A hoist gearbox hangs on the shaft that it drives, with its motor, and this part keeps it from turning. From the shaft's axis, the gearbox has an M24 thread 345 mm across and 100 mm down, parallel to the shaft, in a flat side face. A cross beam, 200 mm high with 5 mm walls, runs parallel to the shaft: its near face is 390 mm across and its top 189 mm down. An emergency stop, with the motor's overhung weight, puts 20 kN on the bolt, nearly upright: 19.2 kN vertical and 5.6 kN horizontal. The bolt is 45 mm long. Forty are needed a year, for use under a roof outdoors.

The bolt lies only 45 mm from the beam's face and 89 mm above its top, so a short upright plate reaches it without a bracket. It is S235, 90 x 320 x 20, laser-cut, and welded by one long edge to the beam's side.

The weld runs over 180 of the beam's 200 mm of height. This carries the load close to the tube's corners and spares the middle of its 5 mm wall. Just above the beam, the plate sees 19,200 / 1,800 = 11 MPa of direct stress and 5,600 x 89 / 27,000 = 18 MPa of bending.

The thickness of 20 leaves 25 mm of the bolt in the gearbox, about one diameter. The 26 mm hole gives 2 mm of play for setting the gearbox on its shaft. It sits in the middle of the width, 51 mm below the top edge.

The model, in CadQuery:

```python
"""Torque arm. The origin is the middle of the plate, 345 across and 209 down from the shaft's axis; x points to the beam and z up."""

import cadquery as cq

CAP = (340, 240, 20)
COL_TOP = 20140
TOP_BEAM = (100, 200, 5)
TOP_Z = COL_TOP + 2 * CAP[2]
HEAD_Z = TOP_Z + TOP_BEAM[1]
CROSS_X = -2850
STRUT = (200, 300, 6)
SHEAVE_R = 160
CHEEK_GAP = 68
CHEEK_T = 15
ROPE_Z = HEAD_Z + STRUT[1] + CHEEK_T + CHEEK_GAP / 2
SHEAVE_Z = ROPE_Z - SHEAVE_R
TRACTION_X = -3290
TORQUE_PIN = (-100, -345)
TORQUE_ARM = (90, 320, 20)
CLEAR = {3: 3.2, 6: 6.6, 8: 9, 12: 13.5, 14: 16, 16: 17.5, 20: 22, 24: 26}


def plate(plane, size, *patterns):
    """A rectangular plate about a plane; patterns: (diameter, centres)."""
    outline = cq.Workplane(plane).rect(*size[:2])
    for d, centres in patterns:
        outline = outline.pushPoints(centres).circle(d / 2)
    return outline.extrude(size[2] / 2, both=True)


TORQUE_ARM_AT = (CROSS_X - (TOP_BEAM[0] + TORQUE_ARM[0]) / 2, TOP_Z + 20 + TORQUE_ARM[1] / 2)

result = plate("XZ", TORQUE_ARM, (CLEAR[24], [(TRACTION_X - TORQUE_PIN[1] - TORQUE_ARM_AT[0], SHEAVE_Z + TORQUE_PIN[0] - TORQUE_ARM_AT[1])]))
```
